- The robot's base is hidden by a bell-shaped plastic skirt. Four of these blocks, 90° apart, tie it to the round base plate.
- Datum: centre and top face of the plate. The plate is 6.35 mm thick with a radius of 280 mm.
- The skirt's inner face is curved both ways. Its radius is about 293 mm at the plate's top and about 285 mm at 24 mm above it.
- The skirt is ABS, 3 mm thick, painted outside; nothing may show through.
- The skirt must come off and go on again, with tools from under the plate, at a radius of 265 mm.
- Load: the skirt's weight, and knocks of up to 60 N at one block.
- Indoors, with occasional mop water.
- 240 a year.

The outer face has to match a surface that curves two ways. Printing gives me that for nothing, where milling would need a shaped cut on every block. PETG takes the damp, and 240 a year is easy work for a printer.

The block is bonded to the skirt with a 0.2 mm glue line, so no screw shows outside. It is 40 mm wide and 24 mm high. That gives over 900 mm² of bond, and 60 N loads it by less than 0.1 MPa.

From radius 254 to 280 mm its flat foot stands on the plate. At 265 mm a 6 mm hole takes an M5 brass insert, since a thread in the plastic would wear with each removal. The hole is 12 mm deep. I print it on its foot, with thick walls round the insert.

The model, in CadQuery:

```python
"""Skirt block, drawn on the -x side with z up. The origin lies on the plate's axis, 106.35 mm below its top face."""

import cadquery as cq

HEAVY_T = 6.35  # base plate
WALL = 3
BOND = 0.2  # bond line between a shell and what is glued into it
SKIRT_PROFILE = [(308, 20), (304, 70), (289, 128), (262, 184), (224, 235), (174, 279), (116, 313), (58, 333), (0, 339)]  # radius, height
SKIRT_Z = SKIRT_PROFILE[0][1]
BLOCK_R, BLOCK_W, BLOCK_H, BLOCK_IN = 265, 40, 24, 254  # blocks that carry the skirt
BASE_Z = 100
BASE_TOP = BASE_Z + HEAVY_T


def dome_line(inset):
    outside = cq.Edge.makeSpline(
        [cq.Vector(r, 0, z) for r, z in SKIRT_PROFILE],
        tangents=[cq.Vector(-0.04, 0, 1), cq.Vector(-1, 0, 0)],
        scale=False,
    )
    points = [
        outside.positionAt(k / 16) + outside.tangentAt(k / 16).cross(cq.Vector(0, 1, 0)) * inset
        for k in range(17)
    ]
    return cq.Edge.makeSpline(
        [cq.Vector(points[0].x, 0, SKIRT_Z), *points[1:-1], cq.Vector(0, 0, points[-1].z)],
        tangents=[outside.tangentAt(0), outside.tangentAt(1)],
        scale=False,
    )


def dome(inset=0):
    """The skirt's solid bell, less inset all over."""
    line = dome_line(inset)
    axis = cq.Edge.makeLine(line.endPoint(), cq.Vector(0, 0, SKIRT_Z))
    rim = cq.Edge.makeLine(cq.Vector(0, 0, SKIRT_Z), line.startPoint())
    profile = cq.Wire.assembleEdges([line, axis, rim])
    return cq.Workplane("XZ").add(profile).toPending().revolve(360, (0, 0), (0, 1))


block = (
    cq.Workplane("XY", origin=(-BLOCK_IN - BLOCK_W, 0, BASE_TOP))
    .rect(2 * BLOCK_W, BLOCK_W)
    .extrude(BLOCK_H)
    .edges("|Z")
    .fillet(6)
    .intersect(dome(WALL + BOND))
)
block = block.cut(
    cq.Workplane("XY", origin=(-BLOCK_R, 0, BASE_TOP)).circle(3).extrude(BLOCK_H / 2)  # M5 insert
)

result = block
```
